Our slot dies run at up to 100 °C and hang on an aluminium carrier. Heat that gets into the carrier makes it grow, and the coating gap changes with it. Put something between the two that holds the heat back but still gives the die a firm, flat seat.

Take the die's top edge and its middle as datums. The die's back is flat over its full 190 mm and 55 mm down; the carrier's seat ends 50 mm down. Two M8 screws at ±81 mm clamp the stack. Two 6 mm dowels at ±54 mm stand 17 mm out of the die's back and set its height in the carrier, where they need at least 8 mm. All four are 19 mm down.

The die is taken off often for cleaning with solvent. The room is at 20 °C. Four are needed for each machine, 24 a year.

The plate must insulate and yet not creep under the clamping screws at 100 °C, where a soft plastic would. Phenolic laminate does both. It is bought sanded flat, so at 24 a year it only needs sawing and drilling.

- **Thickness:** 8 mm. The dowels allow 9 at most, and 8 leaves 9 mm of them in the carrier.
- **Heat:** with about 0.3 W/mK for the laminate and the carrier at room temperature, at most 0.3 x 0.0095 m² x 80 K / 0.008 m = 29 W gets through the plate.
- **Face:** 190 x 50 mm, all that die and carrier have in common. The clamping force is spread and the die cannot rock.
- **Holes:** 9 mm for the screws and 6.5 mm for the dowels. Both leave play, so the dowels alone set the die's height, and the laminate's own growth does not move it.

The model, in build123d:

```python
"""Die insulator. With the die at 100 C the carrier warms by 12 K and the lip sinks 0.1; the gap is trimmed hot.

The die's middle is at y = 280 and its top edge at z = 125, with z up; its back is at x = -35 and the carrier's seat at x = -43.
"""

from build123d import *

WEB_Y = 280
DIE_L = 190
DIE_T = 35
DIE_TOP = 125
DIE_0, DIE_1 = WEB_Y - DIE_L / 2, WEB_Y + DIE_L / 2
DIE_ROW, INSULATOR_T, INSULATOR_Z = 106, 8, 75  # the row of screws and dowels; the plate between die and carrier
DIE_SEAT = -DIE_T - INSULATOR_T
DIE_BOLTS, DIE_MOUNTS, DIE_DOWELS = ([(WEB_Y + s * y, DIE_ROW) for s in (-1, 1)] for y in (27, 81, 54))
DOWEL_D = 6
X, Y, Z = Vector(1, 0, 0), Vector(0, 1, 0), Vector(0, 0, 1)
CUT = Mode.SUBTRACT


def rect(u0, u1, v0, v1, radius=0):
    with BuildSketch(mode=Mode.PRIVATE) as sketch:
        with Locations(((u0 + u1) / 2, (v0 + v1) / 2)):
            if radius:
                RectangleRounded(abs(u1 - u0), abs(v1 - v0), radius)
            else:
                Rectangle(abs(u1 - u0), abs(v1 - v0))
    return sketch.sketch


def discs(spots, d):
    with BuildSketch(mode=Mode.PRIVATE) as sketch:
        with Locations(*spots):
            Circle(d / 2)
    return sketch.sketch


def across(axis):
    return Plane.YZ if axis == X else Plane.XZ if axis == Y else Plane.XY


def prism(axis, sketch, start, end, mode=Mode.ADD):
    """Extrudes a sketch along an axis."""
    extrude(sketch.moved(Pos(axis * min(start, end)) * across(axis).location), abs(end - start), dir=axis, mode=mode)


def block(x0, x1, y0, y1, z0, z1, mode=Mode.ADD):
    prism(Z, rect(x0, x1, y0, y1), z0, z1, mode)


def holes(axis, spots, d, start, end):
    prism(axis, discs(spots, d), start, end, CUT)


with BuildPart() as plate:
    block(DIE_SEAT, -DIE_T, DIE_0, DIE_1, INSULATOR_Z, DIE_TOP)
    holes(X, DIE_MOUNTS, 9, DIE_SEAT, -DIE_T)
    holes(X, DIE_DOWELS, DOWEL_D + 0.5, DIE_SEAT, -DIE_T)

result = plate.part
```
